Between a robot's deck and its ball caster, this part fills the height and closes the caster's cup. The datum is the deck's underside on the ball's axis, x forward, y left, z down, in mm. The cup's rim lies at z 8 and its bore is 12.56 across. Inside are a 12 mm steel ball centred at z 15.5 and four 3 mm steel balls at radius 5.3, centred at z 10.2, which roll on this part. The small balls lie 45° either side of the line of the two 2 mm screws, which pass at y ±8. Three soldered pins, each 1.75 wide over its solder, hang 1.2 below the deck at (−3.93, −5.46), (−6.47, −5.46) and (−3.93, −8). The caster carries 0.5 N. The robot may be turned upside down, and no ball may then leave its place. Yearly need: 10,000.

Steel balls roll on this part, so it is acetal, which slides well against steel and wears slowly. It is injection moulded and parted at the deck face.

The body is 8 mm high and 15.5 mm across, with ears for the screws. It is cored from the deck side by a 12 mm pocket, 7 mm deep, which leaves walls of about 1.75 mm instead of a thick block that would sink.

A 12.4 mm spigot enters the cup with 0.08 mm a side. It reaches 3.2 mm in and is hollowed to clear the big ball by 0.3 mm. Four pockets, 3.3 mm wide, cage the small balls, so they stay apart when the robot is upside down. The pocket floors lie 0.7 mm inside the cup's rim, just where the balls touch.

Two grooves, each 2.4 mm wide and 1.6 mm deep, clear the two nearest pins. They cross the whole face, so the part can go on either way round. The pin at (−3.93, −8) stands 0.25 mm clear of the ear.

The pin at (−6.47, −5.46) needs the second groove. Its solder reaches to 7.59 mm from the axis and the body to 7.75 mm, so with one groove they would collide by 0.16 mm and the part wouldn't sit flat on the deck. The two grooves lie 14° apart and merge where they cross the wall, so no thin rib is left between them.

The model, in build123d:

```python
"""Caster riser. z = 0 on the deck's underside, z down. Its x points forward and right, its y back and right, each at 45°, so the ears lie on the diagonal."""

import math
from build123d import *

UP = (Align.CENTER, Align.CENTER, Align.MIN)
SIDES = (-1, 1)  # right, left
DRAFT = 0.5
SLOPE = math.tan(math.radians(DRAFT))
LEAD_IN = 0.3
TYRE_D = 33
AXLE_Z = TYRE_D / 2
MOTOR_H = 10
DECK_T = 1.6
PILLAR_L = 30
LOWER_Z = AXLE_Z + MOTOR_H / 2
UPPER_Z = LOWER_Z + DECK_T + PILLAR_L
SCREW_HOLE = 2.2
CASTER_X, BALL_D, SUPPORT_D, SUPPORTS, SUPPORT_ANGLE = 33, 12, 3, 4, 45
CASTER_D, CASTER_EAR_D, CASTER_TURN = 15.5, 5.6, 45
CASTER_PITCH = 16
RISER_H, RISER_POCKET_D, RISER_FLOOR = 8, 12, 1
BALL_IN_CUP = LOWER_Z - RISER_H - BALL_D / 2
SUPPORT_R = (BALL_D + SUPPORT_D) / 2 * math.cos(math.radians(SUPPORT_ANGLE))
SUPPORT_IN_CUP = BALL_IN_CUP - (BALL_D + SUPPORT_D) / 2 * math.sin(math.radians(SUPPORT_ANGLE))
SPIGOT_D, SPIGOT_H = 12.4, SUPPORT_IN_CUP - SUPPORT_D / 2  # closes the cup; the small balls run on it
CAGE_H, CAGE_GAP, CAGE_POCKET = 3.2, 0.3, 3.3  # the spigot goes on round the big ball and holds each small one in a pocket
RELIEF_W, RELIEF_DEEP = 2.4, 1.6  # each groove clears a soldered pin of the programming header, either way round
HOLDER_X = 16
HOLDER_L = 57
HOLDER_END = 1.2
CONTACT_T = 0.3
CONTACT_LEG = 1
CONTACT_Y = HOLDER_L / 2 - HOLDER_END - CONTACT_T / 2
PITCH = 2.54
PIN = 0.64
LEAD = 0.5
BLOCK_PITCH = 20.3
DOTS = 8
DOT_PITCH = 2.5
BLOCK_ROWS = 15
LAMP_PITCH = 1.6
XH_WAYS = 9
XH_PITCH = 2.5
ZH_PITCH = 1.5
SWITCH_PIN = (0.4, 1.2)
BUZZER_LEAD = 0.6


def row(count, pitch, x=0):
    """Places along y, centred."""
    return [(x, (k - (count - 1) / 2) * pitch) for k in range(count)]


def two_rows(count, pitch, apart):
    """Places numbered round the part: down the rear row and back up the front one."""
    return row(count, pitch, -apart / 2)[::-1] + row(count, pitch, apart / 2)


LEADS = {
    "holder": (row(2, 2 * CONTACT_Y), 1.2, (CONTACT_LEG, CONTACT_T)),
    "block": (two_rows(DOTS, DOT_PITCH, BLOCK_ROWS), 0.8, (LEAD, LEAD)),
    "lamp": (row(4, LAMP_PITCH), 0.9, (LEAD, LEAD)),
    "socket": (two_rows(4, PITCH, PITCH), 1, (PIN, PIN)),
    "sensor": (row(4, 2), 0.9, (LEAD, LEAD)),
    "trimmer": ([(0, -PITCH), (PITCH, 0), (0, PITCH)], 0.8, (LEAD, LEAD)),
    "header": (row(XH_WAYS, XH_PITCH), 1, (PIN, PIN)),
    "motor header": (row(2, ZH_PITCH), 0.8, (LEAD, LEAD)),
    "switch": (row(3, 4.7), 1.4, SWITCH_PIN),
    "buzzer": (row(2, 4), 0.9, (BUZZER_LEAD, BUZZER_LEAD)),
    "receiver": (row(3, PITCH), 0.9, (LEAD, LEAD)),
    "programmer": (two_rows(3, PITCH, PITCH), 1, (PIN, PIN)),
}
TOP, UNDER, SPLAY, CABLE_X = 1, -1, 30, -21.3
LOWER_SEATS = {
    "holder": ("holder", HOLDER_X, 0, 0, TOP),
    "lower header": ("header", CABLE_X, 0, 0, TOP),
    "switch": ("switch", -34, -12.8, 180 + SPLAY, TOP),
    "usb": ("usb", -35.1, 14.3, 180 - SPLAY, TOP),
    "button": ("button", -23.3, 22, 180 - SPLAY, TOP),
    "radio": ("radio", -6.5, -21.4, 0, TOP),
    "buzzer": ("buzzer", 2.1, 25, 0, TOP),
    "receiver": ("receiver", 16.4, -33.5, 0, TOP),
    "programmer": ("programmer", 27.8, -8, 0, TOP),  # a six-way IDC socket, 12.2 x 6.1, clears pillar and holder
    "line trimmer": ("trimmer", 25.3, 10.7, 0, UNDER),
    "edge trimmer": ("trimmer", -28, -11, SPLAY, UNDER),
    **{f"motor header {side}": ("motor header", -16.5, side * 2.5, 0, UNDER) for side in SIDES},
    **{f"line sensor {side}": ("sensor", 34, side * 13.8, 90, UNDER) for side in SIDES},
    **{f"edge sensor {side}": ("sensor", -27.7, side * 24.2, 180 - side * SPLAY, UNDER) for side in SIDES},
}
UPPER_SEATS = {
    "upper header": ("header", CABLE_X, 0, 0, UNDER),
    "socket": ("socket", 13.7, 0, 0, TOP),
    "obstacle trimmer": ("trimmer", 36, 0, 180, UNDER),
    **{f"block {side}": ("block", -7.8, side * BLOCK_PITCH / 2, 0, TOP) for side in SIDES},
    **{f"lamp {side}": ("lamp", 20, side * 23.9, 0, TOP) for side in SIDES},
    **{f"obstacle sensor {side}": ("sensor", 24.6, side * 23, side * SPLAY, UNDER) for side in SIDES},
}


def seat(name):
    """The frame of a part on its deck."""
    seats, z = (LOWER_SEATS, LOWER_Z) if name in LOWER_SEATS else (UPPER_SEATS, UPPER_Z)
    kind, x, y, turn, face = seats[name]
    return Pos(x, y, z + DECK_T * (face == TOP)) * Rot(0, 0, turn) * Rot(180 * (face == UNDER), 0, 0)


def point(frame, *at):
    """A point of that frame, in the robot's."""
    return tuple((frame * Pos(*at)).position)


def on_deck(name, places):
    """Places in a part's own frame, as x and y on its deck."""
    return [point(seat(name), x, y, 0)[:2] for x, y in places]


def riser_room():
    with BuildPart() as room:
        Cone(RISER_POCKET_D / 2, RISER_POCKET_D / 2 - 2 * SLOPE * RISER_H, RISER_H - RISER_FLOOR, align=UP)  # cored out
        fillet(room.edges().group_by(Axis.Z)[-1], 0.6)
        with PolarLocations(CASTER_PITCH / 2, 2, start_angle=CASTER_TURN):
            Cone(SCREW_HOLE / 2 + SLOPE * RISER_H, SCREW_HOLE / 2, RISER_H, align=UP)
        pins = sorted(on_deck("programmer", LEADS["programmer"][0]), key=lambda pin: math.dist(pin, (CASTER_X, 0)))
        for x, y in pins[:2]:  # the third passes beside the ear
            with BuildSketch():
                Rectangle(CASTER_D + 0.5, RELIEF_W, rotation=math.degrees(math.atan2(-y, x - CASTER_X)) - CASTER_TURN)
            extrude(amount=RELIEF_DEEP, taper=2 * DRAFT)
    return room.part


def ball_cage():
    """The spigot, hollowed to the big ball, with a pocket for each small one; z = 0 on the cup's rim."""
    with BuildPart() as cage:
        with BuildSketch(Plane.XZ):
            outer = SPIGOT_D / 2 - SLOPE * CAGE_H
            Polygon((0, 0), (SPIGOT_D / 2, 0), (outer, CAGE_H - LEAD_IN), (outer - LEAD_IN, CAGE_H), (0, CAGE_H), align=None)
            with Locations((0, BALL_IN_CUP)):
                Circle(BALL_D / 2 + CAGE_GAP, mode=Mode.SUBTRACT)
        revolve(axis=Axis.Z)
        with BuildSketch(Plane.XY.offset(SPIGOT_H)):
            with PolarLocations(SUPPORT_R + SUPPORT_D / 2, SUPPORTS):
                SlotCenterToCenter(SUPPORT_D, CAGE_POCKET)
        extrude(amount=CAGE_H, taper=-DRAFT, mode=Mode.SUBTRACT)
    return cage.part


with BuildPart() as riser:
    with BuildSketch():
        Circle(CASTER_D / 2)
    extrude(amount=RISER_H, taper=DRAFT)
    with BuildSketch():
        SlotCenterToCenter(CASTER_PITCH, CASTER_EAR_D, rotation=CASTER_TURN)
    extrude(amount=RISER_H, taper=DRAFT)
    with Locations((0, 0, RISER_H)):
        add(ball_cage())
    add(riser_room(), mode=Mode.SUBTRACT)

result = riser.part
```
